- Job: hold an air propeller's motor above the stern of a small survey boat and bring its lead down into the hull. Two a boat, 120 a year.
- Heights are measured from the keels.
- Lower end: a socket with an 18.3 mm bore, from its floor at z 166 to its mouth at z 206. An M4 screw's tip locks in from the front at z 178.
- Upper end: an elbow with the same bore, from its mouth at z 336 to its stop at z 374. An M4 screw's tip locks in from behind at z 360.
- Both ends are also bonded.
- The lead is 5.5 mm thick and is drawn through with its crimped contacts on.
- Load: 15 N of thrust, forward or aft, at z 383. People lifting the stern pull up with 75 N.
- Rain, spray and sun.

A tube is both post and cable duct. I take stock 6063-T6, 18 mm outside with a 1.5 mm wall, saw it to 208 mm and anodise it clear against the weather. Its 15 mm bore leaves room for the lead and its contacts.

Thrust bends the post most at the socket's mouth, 177 mm below the motor's axis. There, 15 × 177 ÷ 296 mm³ = 9 MPa. Lifting adds about 1 MPa of straight pull and, through the stiff elbow, under 20 MPa of bending near the top, so a thicker wall would only add weight high up.

Each locking hole is 5 mm and goes through one wall only, 12 mm from the foot at the front and 194 mm from it at the back. The screws' tips enter them, so the post can neither turn nor pull out if a bond fails.

CAD program (OpenSCAD, mm):

```openscad
// Post. z runs up from its foot, which stands 166 above the keels; x runs aft.

$fn = 96;

AXIS_Z = 388;
TUBE_D = 18;
TUBE_WALL = 1.5;
TUBE_SETBACK = 14;
EAR_AT = 28;
POST_FOOT_Z = 166;
POST_LOCK_Z = 178;
LOCK_HOLE = 5;
POST_L = AXIS_Z - TUBE_SETBACK - POST_FOOT_Z;
POST_LOCKS = [[POST_L + TUBE_SETBACK - EAR_AT, 1], [POST_LOCK_Z - POST_FOOT_Z, -1]];  // along the tube; aft or fore wall
eps = 0.01;

module tube(length, locks) {
    difference() {
        cylinder(d = TUBE_D, h = length);
        translate([0, 0, -eps])
            cylinder(r = TUBE_D / 2 - TUBE_WALL, h = length + 2 * eps);
        for (lock = locks)
            translate([0, 0, lock[0]])
                rotate([0, 90 * lock[1], 0])
                    cylinder(d = LOCK_HOLE, h = TUBE_D);
    }
}

tube(POST_L, POST_LOCKS);
```
